- Carries a bench instrument of up to 90 kg on rubber feet with M8 studs; 120 a year.
- Datum: middle of the front edge on the bench; x right, y back, z up. Underside at z 16.
- Walls around it: inner faces at x ±388.5, y 1.5 and y 788.5. Their M4 screws enter at z 28: sides y 90, 395, 700; rear x −360, 0, 360.
- A drawer bay, x 107 to 357, opens forward.
- M4 screws from below (x; y): bulkheads (−49, 25; 280, 420, 620), bay walls (91, 373; 100, 330, 560), partition (26; 100) and (170, 340; 638), supply (−325, −275; 535, 685), drip tray (±110; 724).
- M3 board standoffs: (−370, −280, −190, −172, −72; 295, 405), (−195, −85; 425, 515, 535, 625).
- Four M4 earth studs, 25 apart about x −222, y 760.
- Two 80 mm rear fans need air from below.

Everything stands on this sheet, so it has to be stiff and hold many threads cheaply. It is 2 mm steel, laser-cut, folded and zinc plated, which leaves a conductive face for the earth studs.

Rims on all four sides stiffen it, and those at the sides and rear carry self-clinching nuts for the wall screws. Side and rear rims are 20 mm high. The front rim is 16 mm and stops at x 72, short of the drawer bay. The rims end short of each corner, so the folds don't meet.

Seven feet carry the load. Four stand at x ±342, 45 mm in from front and rear, and three along the middle halve the 684 mm span between them.

Air enters by 54 slots of 60 x 5 mm, about 159 cm² against some 100 cm² for the two fans. Holes for nuts, studs and standoffs are laser-cut in the flat with all the others; the nearest to a fold, those in the rims, lie 5.3 mm clear of the bend.

CAD program (CadQuery, mm):

```python
"""Floor."""

import cadquery as cq

BASE_W = 780
BASE_D = 790
FOOT_H = 16
FOOT_X = 342
FOOT_IN = 45
SKIN_T = 1.5
CHASSIS_T = 2
BEND_R = 2
BAY_X = 232
BAY_W = 250
RIM_H = 20
BULKHEAD_X = 36
PARTITION_Y = 650
BOARD_HOLE_IN = 5
BOARDS = {"Motion board": (190, 120), "Heater board": (110, 120), "Valve board": (120, 100)}
SUPPLY_AT = (-300, BASE_D - 180)
DRIP_Y = BASE_D - 66
CLEAR = {4: 4.5, 8: 9}
CLINCH, STANDOFF_D = {4: 5.4}, {3: 4.2}


def span(size, middle=0):
    return middle - size / 2, middle + size / 2


def row(count, pitch, middle=0):
    return [middle + (k - (count - 1) / 2) * pitch for k in range(count)]


def grid(xs, ys):
    """All points with these coordinates; each of the two is a number or several."""
    xs, ys = ([v] if isinstance(v, (int, float)) else v for v in (xs, ys))
    return [(x, y) for x in xs for y in ys]


def pair(x, middle=0):
    return middle - x, middle + x


INNER_X = BASE_W / 2 - SKIN_T
FLOOR_Z = FOOT_H + CHASSIS_T
RIM_X, RIM_Y, RIM_SCREW_Z = INNER_X - 0.2, BASE_D - SKIN_T, FOOT_H + RIM_H - 8
BAY = span(BAY_W, BAY_X)
BULKHEAD_AT = (-BULKHEAD_X, BULKHEAD_X + CHASSIS_T)
PARTITION_X = BULKHEAD_AT[1]
BOARD_AT = {"Motion board": [(-280, 350)], "Heater board": [(-122, 350)], "Valve board": [(-140, 470), (-140, 580)]}
FEET = grid(pair(FOOT_X), (FOOT_IN, BASE_D - FOOT_IN)) + grid(0, (FOOT_IN, 250, 580))
SIDE_SCREW_Y, RIM_SCREW_X = row(3, BASE_D / 2 - 90, BASE_D / 2), (-360, 0, 360)
BULKHEAD_FOOT_Y = (280, 420, 620)
BULKHEAD_SCREW_X = -13
BAY_WALL_SCREW_Y = (100, 330, 560)
BAY_WALL_SCREW_X = 16
PARTITION_FEET = grid(PARTITION_X - 12, 100) + grid((170, 340), PARTITION_Y - 12)
SUPPLY_SCREWS = grid(pair(25, SUPPLY_AT[0]), pair(75, SUPPLY_AT[1]))
FLOOR_EARTHS = grid(row(4, 25, -222), BASE_D - 30)


def board_holes(name):
    wide, deep = (side - 2 * BOARD_HOLE_IN for side in BOARDS[name])
    return grid(row(3, wide / 2) if wide > 150 else span(wide), span(deep))


FLOOR_STANDOFFS = [(x + u, y + v) for name in BOARDS for x, y in BOARD_AT[name] for u, v in board_holes(name)]
TRAY_STANDOFFS = grid(pair(110), DRIP_Y)
BAY_WALL_SCREWS = grid(pair(BAY_W / 2 + BAY_WALL_SCREW_X, BAY_X), BAY_WALL_SCREW_Y)
BULKHEAD_FEET = grid([x + BULKHEAD_SCREW_X for x in BULKHEAD_AT], BULKHEAD_FOOT_Y)


def block(xs, ys, zs, bends, radius):
    """A box between these coordinates, rounded along its bends."""
    return (
        cq.Workplane("XY", origin=(xs[0], ys[0], zs[0]))
        .box(xs[1] - xs[0], ys[1] - ys[0], zs[1] - zs[0], centered=False)
        .edges(bends)
        .fillet(radius)
    )


def holes(d, points):
    """Cutters for round holes through the floor sheet."""
    return cq.Workplane("XY", origin=(0, 0, FOOT_H)).pushPoints(points).circle(d / 2).extrude(CHASSIS_T)


top, corner, front = FOOT_H + RIM_H, BEND_R + CHASSIS_T + 2, SKIN_T + 0.2
outer_r = BEND_R + CHASSIS_T

# floor sheet with its side rims
reach = (front + corner, RIM_Y - corner)
floor = block(pair(RIM_X), reach, (FOOT_H, top), "|Y and <Z", outer_r).cut(
    block(pair(RIM_X - CHASSIS_T), reach, (FLOOR_Z, top), "|Y and <Z", BEND_R)
)

# back rim
reach = pair(RIM_X - corner)
back_rim = block(reach, (RIM_Y - 20, RIM_Y), (FOOT_H, top), "|X and <Z and >Y", outer_r).cut(
    block(reach, (RIM_Y - 20, RIM_Y - CHASSIS_T), (FLOOR_Z, top), "|X and <Z and >Y", BEND_R)
)

# front rim, beside the bay
reach = (corner - RIM_X, BAY[0] - 35)
front_rim = block(reach, (front, 20), (FOOT_H, top - 4), "|X and <Z and <Y", outer_r).cut(
    block(reach, (front + CHASSIS_T, 20), (FLOOR_Z, top - 4), "|X and <Z and <Y", BEND_R)
)

floor = floor.union(back_rim).union(front_rim)

floor = (
    floor.cut(holes(CLEAR[8], FEET))
    .cut(holes(CLEAR[4], BULKHEAD_FEET + PARTITION_FEET + BAY_WALL_SCREWS + TRAY_STANDOFFS + SUPPLY_SCREWS))
    .cut(holes(STANDOFF_D[3], FLOOR_STANDOFFS))
    .cut(holes(4, FLOOR_EARTHS))
)

# holes for self-clinching nuts in the rims
side_nuts = (
    cq.Workplane("YZ")
    .pushPoints(grid(SIDE_SCREW_Y, RIM_SCREW_Z))
    .circle(CLINCH[4] / 2)
    .extrude(RIM_X + 1, both=True)
)
back_nuts = (
    cq.Workplane("XZ", origin=(0, RIM_Y, 0))
    .pushPoints(grid(RIM_SCREW_X, RIM_SCREW_Z))
    .circle(CLINCH[4] / 2)
    .extrude(CHASSIS_T)
)
floor = floor.cut(side_nuts).cut(back_nuts)

# air intake
air_intake = (
    cq.Workplane("XY", origin=(-172, 140, FOOT_H))
    .rarray(16, 70, 18, 3)
    .slot2D(60, 5, 90)
    .extrude(CHASSIS_T)
)

result = floor.cut(air_intake)
```
